- Anchors a robot's cable harness where it enters or leaves a turning joint. Two per robot, 600 a year.
- The harness is 18 mm thick and already has its plugs on, so it can't be threaded through a closed hole.
- It is gripped by a split cable gland with an M25 thread, 33 mm across flats, and a 32 mm lock nut.
- Datum: the face the gland bears on, and the machined seat below it. The harness runs square to that face, 58 mm above the seat.
- The seat has two M5 threads in line with the harness, 20 and 37 mm behind the gland's face.
- Height free above the seat: 100 mm.
- The harness may pull with 100 N along its length.

The made-up plugs decide the shape. The upright has a 25.5 mm eye for the gland, and a 19 mm slot from the eye up through the top edge. The 18 mm harness is laid in from the side. The gland is then closed round it, and its 25 mm thread can't leave through the slot.

The rest is an angle bracket of 3.04 mm mild steel, laser-cut and bent once: 38 mm wide, 78 mm high, with a 46 mm foot. That width leaves 6 mm beside the eye and backs the gland's flats. Both screws sit in one row on the foot, where a key reaches them before the harness is laid in.

A pull of 100 N at 58 mm puts 5.8 N m on the bend. Over 38 × 3.04 mm that is about 100 MPa, under half the yield. The top corners are rounded.

The part in CadQuery (millimetres):

```python
"""Conduit guide."""

import cadquery as cq

SHEET = 3.04
CLEARANCE = {3: 3.4, 4: 4.5, 5: 5.5, 6: 6.6, 8: 9, 10: 11, 12: 13.5, 16: 18}

HARNESS = 18
GUIDE_WIDTH, GUIDE_FOOT, GUIDE_HEIGHT, GUIDE_EYE, GUIDE_BEND, GUIDE_HOLES = 38, 46, 78, (58, 25.5), 3, [(20, 0), (37, 0)]
GUIDE_SLOT = HARNESS + 1  # the made-up harness is laid in from the side

section = [(0, 0), (GUIDE_FOOT, 0), (GUIDE_FOOT, SHEET), (SHEET, SHEET), (SHEET, GUIDE_HEIGHT), (0, GUIDE_HEIGHT)]
guide = (
    cq.Workplane("XZ")
    .polyline(section)
    .close()
    .extrude(GUIDE_WIDTH / 2, both=True)
    .edges("|Y and <X and <Z")
    .fillet(GUIDE_BEND + SHEET)
    .edges(cq.selectors.NearestToPointSelector((SHEET, 0, SHEET)))
    .fillet(GUIDE_BEND)
    .edges("|X and >Z")
    .fillet(GUIDE_EYE[1] / 2)
)

eye = cq.Workplane("YZ", origin=(0, 0, GUIDE_EYE[0])).circle(GUIDE_EYE[1] / 2).extrude(2 * SHEET, both=True)
slot = cq.Workplane("XY", origin=(0, 0, GUIDE_EYE[0])).box(
    4 * SHEET, GUIDE_SLOT, GUIDE_HEIGHT, centered=(True, True, False)
)
holes = cq.Workplane("XY").pushPoints(GUIDE_HOLES).circle(CLEARANCE[5] / 2).extrude(SHEET)

result = guide.cut(eye).cut(slot).cut(holes)
```
